- Job: one of two uprights that carry a crossbar over the engine of a small field sprayer. The stop button, a relay and the radio receiver's post stand on that bar.
- Datum: the middle of the post's foot, on the flat top of a steel chassis rail 30 mm wide.
- Above: the crossbar, 30 mm square, has its underside 380 mm over the datum.
- A 6 mm cable runs up the face toward the machine's middle. It has to be held 95 and 305 mm above the foot.
- Load: someone leans on the crossbar with 400 N along the machine. The two uprights share it equally.
- Environment: engine vibration, rain, spray chemicals.
- Needed: 100 a year, by a shop that saws and welds.

The post is a cantilever with 200 N at the crossbar's middle, 395 mm up: 79 N m at the foot.

I use 30 × 30 mm box tube in S235 with a 2 mm wall, sawn square to 380 mm. It matches the rail and the crossbar, so both ends meet flat faces of the same width and can be welded all round. Its section modulus is about 1,900 mm³, which gives 42 MPa. That leaves room for vibration and for the weld.

The cable needs no brackets. Two 3.8 mm holes in the inward wall, at 95 and 305 mm, take 4.8 mm sheet screws for the clips. They go through that one wall only. Paint after welding keeps the chemicals off.

The part in build123d (millimetres):

```python
"""Hoop post near."""

from build123d import *

TUBE_WALL, TUBE_R = 2, 3
TAPPING_PILOT = 3.8
RAIL = 30
RAIL_Z = 560
RAIL_TOP = RAIL_Z + RAIL / 2
HOOP_TOP = 985
HOOP_CLIP_Z = (670, 880)
X = Vector(1, 0, 0)
Z = Vector(0, 0, 1)
CUT, BASE = Mode.SUBTRACT, (Align.CENTER, Align.CENTER, Align.MIN)


def frame(at, z=Z, x=None):
    return Plane(origin=at, z_dir=z, x_dir=x).location


def rod(d, at, way, length, mode=Mode.ADD):
    with Locations(frame(at, way)):
        Cylinder(d / 2, length, align=BASE, mode=mode)


def bore(d, at, way, length):
    rod(d, at, way, length, CUT)


def box_tube(w, h, length, wall=TUBE_WALL):
    r = TUBE_R * wall / TUBE_WALL
    with BuildSketch() as section:
        RectangleRounded(w, h, r)
        RectangleRounded(w - 2 * wall, h - 2 * wall, r - wall, mode=CUT)
    extrude(section.sketch, amount=length)


def plain_tube(w, h, length, wall=TUBE_WALL):
    with BuildPart() as tube:
        box_tube(w, h, length, wall)
    return tube.part


def make_hoop_post_far():
    return plain_tube(RAIL, RAIL, HOOP_TOP - RAIL - RAIL_TOP)


with BuildPart() as post:
    add(make_hoop_post_far())
    for z in HOOP_CLIP_Z:  # for the cable's clips
        bore(TAPPING_PILOT, (RAIL / 2, 0, z - RAIL_TOP), -X, TUBE_WALL)

result = post.part
```
